Two cameras under a quadcopter's nose need a housing that depot staff can take off from below, in showers and with 30 g of payload hung from it. Measured from the rotors' middle on the airframe's seam (x aft, z up), it hangs at z 0 from M2 threads at (−84.1, ±19.6) mm, round an opening in the shell with corners at (−108.7, ±16.2) and (−94.7, ±23.7), which the threads' ears narrow to y ±15.7 from x −89 aft; the belly begins at x −79, and the ground lies at z −21.5. The lenses, up to 9 mm across, look 30° down along axes through (−104.2, ±7.8, −10), and their carrier stands inside on M2 threads at (−90.65, ±7.8); the yearly need is 200.

The cameras' angle sets the shape: the front facet leans 30°, square to the lenses, with two 9.8 mm holes. That lean is also printable without support when the pod stands on its floor, so it is a filament print in ASA, which stands the weather.

Walls are 1.2 mm. The floor is 2.4 mm, so that the carrier's countersunk heads sink in and still leave 1.35 mm under them. A lip enters the shell's opening with 0.3 mm of play and locates the pod. Its two rear ends, up to 5 mm long, stand 0.4 mm off the side walls. With level undersides they would start in the air at z −4.5 and sag in the print, so they rise aft at 45° from the slanted sides, up to z 0.

The two fixing screws run up 5.4 mm bores to seats at z −4.4. An 8 mm screw then reaches the shell; from the floor's underside it would have to be over 20 mm long. The bores' mouths have no flare: one of 0.4 mm would leave only 0.04 mm to the pod's slanted sides, too thin to print. Without it 0.44 mm is left there, one line of filament. The rear wall stops at x −80, 1 mm short of the belly, because the pod moves aft with the shell as that shrinks. A mount for the payload is still missing. Rain that enters by the gaps round the lenses, 0.4 mm or more, would stand almost 4 mm deep on a closed floor, so it drains by two slots, 3.5 × 12 mm, at (−95.5, 0) ahead of the carrier and (−84.4, 0) behind it. Over round 2.5 mm holes, surface tension could hold that much water back.

CAD program (CadQuery, mm):

```python
"""Camera pod."""

import math
import cadquery as cq

WALL = 1.6  # from the pod's outline in to the lip
THIN = 1.2
FRAME_X = -79
BELLY_Z = -20
LIP, PLAY, LEAD_IN = 1.5, 0.3, 0.4
POD_X, POD_FRONT_HALF, POD_SHOULDER_X, POD_HALF, POD_TOE_HALF = -110, 17, -95, 25, 15.5
POD_END_X = FRAME_X - 1  # it hangs on the shell, and moves aft as that shrinks
POD_FLOOR, POD_TUBE_D, POD_BORE = 2.4, 7.8, 5.4
DRAIN, DRAINS = (12, 3.5), [(-95.5, 0), (-84.4, 0)]  # slots across the floor, ahead of the cameras' carrier and behind it
CAMERA_TILT = 30
CAMERA_Y = 7.8
LENS_D = 9
CRADLE_FRONT_X = -93.7
CRADLE_REAR_X = -87.6
SUNK_D = 4.5
PRINTED_CLEAR = 2.4
POD_SCREWS = [(POD_END_X - 4.1, side * 19.6) for side in (-1, 1)]
POD_EAR_X, POD_SEAT_Z = POD_SCREWS[0][0] - POD_TUBE_D / 2 - 1, -4.4
CRADLE_SCREWS = [((CRADLE_FRONT_X + CRADLE_REAR_X) / 2, side * CAMERA_Y) for side in (-1, 1)]


def tan(degrees):
    return math.tan(math.radians(degrees))


def level(z):
    return cq.Workplane("XY", origin=(0, 0, z))


def from_below(z):
    """A workplane at height z that faces down, for holes that enter from below."""
    return cq.Workplane(cq.Plane(origin=(0, 0, z), xDir=(1, 0, 0), normal=(0, 0, -1)))


def mirrored(half):
    """A closed outline from its half on the -y side."""
    return [*half, *[(x, -y) for x, y in reversed(half)]]


FACET = cq.Plane(
    origin=(POD_X - BELLY_Z / 2 * tan(CAMERA_TILT), 0, BELLY_Z / 2),
    xDir=(0, 1, 0),
    normal=(-1, 0, -tan(CAMERA_TILT)),
)


def pod_plan(z):
    outline = mirrored([(POD_X, -POD_FRONT_HALF), (POD_SHOULDER_X, -POD_HALF), (POD_END_X, -POD_HALF)])
    return level(z).polyline(outline).close()


toe_x = POD_X - BELLY_Z * tan(CAMERA_TILT)
heel_x = toe_x + (POD_HALF - POD_TOE_HALF) * (POD_SHOULDER_X - POD_X) / (POD_HALF - POD_FRONT_HALF)
outside = (
    pod_plan(0)
    .workplane(offset=BELLY_Z)
    .polyline(mirrored([(toe_x, -POD_TOE_HALF), (heel_x, -POD_HALF), (POD_END_X, -POD_HALF)]))
    .close()
    .loft(ruled=True)
)

# the lip's side view: its front follows the facet, half a wall in
lip_front_x = POD_X + THIN / 2 / math.cos(math.radians(CAMERA_TILT))
lip_rear_x = POD_EAR_X - PLAY
lip_side = (
    cq.Workplane("XZ")
    .polyline(
        [
            (lip_front_x + 3 * LIP * tan(CAMERA_TILT), -3 * LIP),
            (lip_rear_x - 3 * LIP, -3 * LIP),  # its rear ends rise at 45 degrees, to print without support
            (lip_rear_x, 0),
            (lip_rear_x, LIP),
            (lip_front_x - LIP * tan(CAMERA_TILT), LIP),
        ]
    )
    .close()
    .extrude(POD_HALF, both=True)
)
lip = (  # enters the shell's flange
    pod_plan(-3 * LIP)
    .offset2D(-WALL)
    .extrude(4 * LIP)
    .faces(">Z")
    .edges()
    .chamfer(LEAD_IN)
    .cut(pod_plan(-3 * LIP).offset2D(-WALL - THIN).extrude(4 * LIP))
    .intersect(lip_side)
)

floor = outside.intersect(level(BELLY_Z).rect(-4 * POD_X, 4 * POD_HALF).extrude(POD_FLOOR))
tubes = level(BELLY_Z + POD_FLOOR).pushPoints(POD_SCREWS).circle(POD_TUBE_D / 2).extrude(-BELLY_Z - POD_FLOOR)
bore_end_z = POD_SEAT_Z - (POD_BORE - SUNK_D) / 2  # from here the bore narrows into the countersink

pod = outside.faces(">Z").shell(-THIN, kind="intersection").union(floor).union(lip).union(tubes)
pod = (
    pod.copyWorkplane(from_below(BELLY_Z))
    .pushPoints(POD_SCREWS)
    .hole(POD_BORE, bore_end_z - BELLY_Z)  # no flare: the slanted sides are near
    .copyWorkplane(from_below(bore_end_z))
    .pushPoints(POD_SCREWS)
    .cskHole(PRINTED_CLEAR, POD_BORE, 90, -bore_end_z)
    .copyWorkplane(from_below(BELLY_Z))
    .pushPoints(CRADLE_SCREWS)
    .cskHole(PRINTED_CLEAR, SUNK_D, 90, POD_FLOOR)
)
pod = pod.cut(level(BELLY_Z).pushPoints(DRAINS).slot2D(*DRAIN, 90).extrude(POD_FLOOR))  # rain that comes in round the lenses
pod = (  # the lenses look through the front facet
    pod.copyWorkplane(cq.Workplane(FACET))
    .rarray(2 * CAMERA_Y, 1, 2, 1)
    .hole(LENS_D + 2 * LEAD_IN, 2 * WALL)
)

result = pod
```
